Closes the end of a transfer vehicle's frame. Places are across from the centreline / up from the ground, in mm.
- Deck: 1600 wide, underside at 230. Floor plate: 576 wide, underside at 30.
- Corner panels: welded on behind, outer faces at ±800, lower edge at 55.
- Device panel: centre 0/161, M5 screws 336 x 104; devices fill 300 x 90 behind it.
- Towing bosses: ±330/170, neck 40, flange 60 behind; 6.5 kN pull.
- Bumper: tapped M6 at ±130 and ±620/76; lead at 60/76.
- Lamps: ±755/180, M5 screws 32 above and below; lead in the middle.
- Guide sensor: M5 at ±90/50; lead at 0/51.
- Earthing strap: M5 at -560/75.
- Scanner shelf under one corner: 700 to 800 across, top at 40.
- Lead grommets: 10 diameter.
- Scanners stand at diagonally opposite corners.
- 24 a year.

One flat plate can close the frame and carry the lamps, bumper and guide sensor without brackets. It is S355, 10 mm thick: two diameters of thread for the M5 screws.

The lower edge follows the neighbours. It is at 30 mm across the floor plate, rises to 55 mm outboard, and drops to 40 mm at one corner as a foot for the scanner shelf. Turned half round, the same plate puts the other foot at the opposite corner.

A 310 x 96 mm window lets the panel's devices through and leaves steel for its screws. Towing holes are 42 mm, so the boss flange pulls on the back of the plate, not on the weld alone: 6,500 / (π x 60 x 10) = 3.4 MPa in shear round it.

The outline and large openings are laser-cut; screw holes are drilled and eleven of them tapped. The bumper's holes are 6.6 mm clearance, as its rail has the threads.

The model, in build123d:

```python
"""End plate. x runs across the vehicle, y up and z outward; the foot at one end carries the scanner's shelf."""

from build123d import *

DECK_H = 250
DECK_T = 20
DECK_W = 1600  # width
SIDE_Y, UNDER = DECK_W / 2, DECK_H - DECK_T
PLATE_T = 10
CLEARANCE = 30
FLOOR_Y = 288
CORNER_Z = 55
LIFT_NECK = 40
TOW_AT = (330, 170)  # towing bosses, one to each side
GROMMET = (6, 10, 8, 14)
BEACON_AT = (755, 180)
BEACON_SCREWS = 64
SCANNER_AT = (2170, 865)  # along the vehicle from its middle, and across; its mirror lies outside the end, and outside all that the running gear sweeps (853 across)
SHELF_IN = 165
SHELF_Z = CLEARANCE + PLATE_T
BUMPER_Z = 76
BUMPER_SCREWS = (-620, -130, 130, 620)
BUMPER_LEAD = 60
GUIDE_SENSOR_Z = 45
GUIDE_SENSOR_SCREWS = 180
PANEL_Z = 161
PANEL_SCREWS = (336, 104)
PANEL_WINDOW = (310, 96)
PANEL_R = 8
EARTH_AT = (-560, 75)
CLEAR = {3: 3.4, 4: 4.5, 5: 5.5, 6: 6.6, 8: 9, 10: 11, 12: 13, 16: 17.5}


def corners_of(length, width, x=0, y=0):
    return [(x + i * length / 2, y + j * width / 2) for i in (-1, 1) for j in (-1, 1)]


BEACON_HOLES = [(way * BEACON_AT[0], BEACON_AT[1] + j * BEACON_SCREWS / 2) for way in (-1, 1) for j in (-1, 1)]
TOW_HOLES = [(way * TOW_AT[0], TOW_AT[1]) for way in (-1, 1)]
GUIDE_SENSOR_HOLES = [(i * GUIDE_SENSOR_SCREWS / 2, GUIDE_SENSOR_Z + 5) for i in (-1, 1)]
END_TAPS = [*BEACON_HOLES, *GUIDE_SENSOR_HOLES, *corners_of(*PANEL_SCREWS, 0, PANEL_Z), EARTH_AT]
END_LEADS = [(-BEACON_AT[0], BEACON_AT[1]), BEACON_AT, (BUMPER_LEAD, BUMPER_Z), (0, GUIDE_SENSOR_Z + 6)]

knee = FLOOR_Y + CORNER_Z - CLEARANCE
half = [(FLOOR_Y, CLEARANCE), (knee, CORNER_Z), (SIDE_Y, CORNER_Z), (SIDE_Y, UNDER)]
heel = SCANNER_AT[1] - SHELF_IN
foot = [(heel - CORNER_Z + SHELF_Z, CORNER_Z), (heel, SHELF_Z), (SIDE_Y, SHELF_Z)]
with BuildPart() as plate:
    with BuildSketch():
        Polygon(*half[:2], *foot, half[-1], *[(-x, y) for x, y in half[::-1]], align=None)
        with Locations((0, PANEL_Z)):
            RectangleRounded(*PANEL_WINDOW, PANEL_R, mode=Mode.SUBTRACT)
        with Locations(*TOW_HOLES):
            Circle(LIFT_NECK / 2 + 1, mode=Mode.SUBTRACT)
    extrude(amount=PLATE_T)
    with Locations(*END_TAPS):
        Hole(5 / 2)
    with Locations(*END_LEADS):
        Hole(GROMMET[1] / 2)
    with Locations(*[(x, BUMPER_Z) for x in BUMPER_SCREWS]):
        Hole(CLEAR[6] / 2)

result = plate.part
```
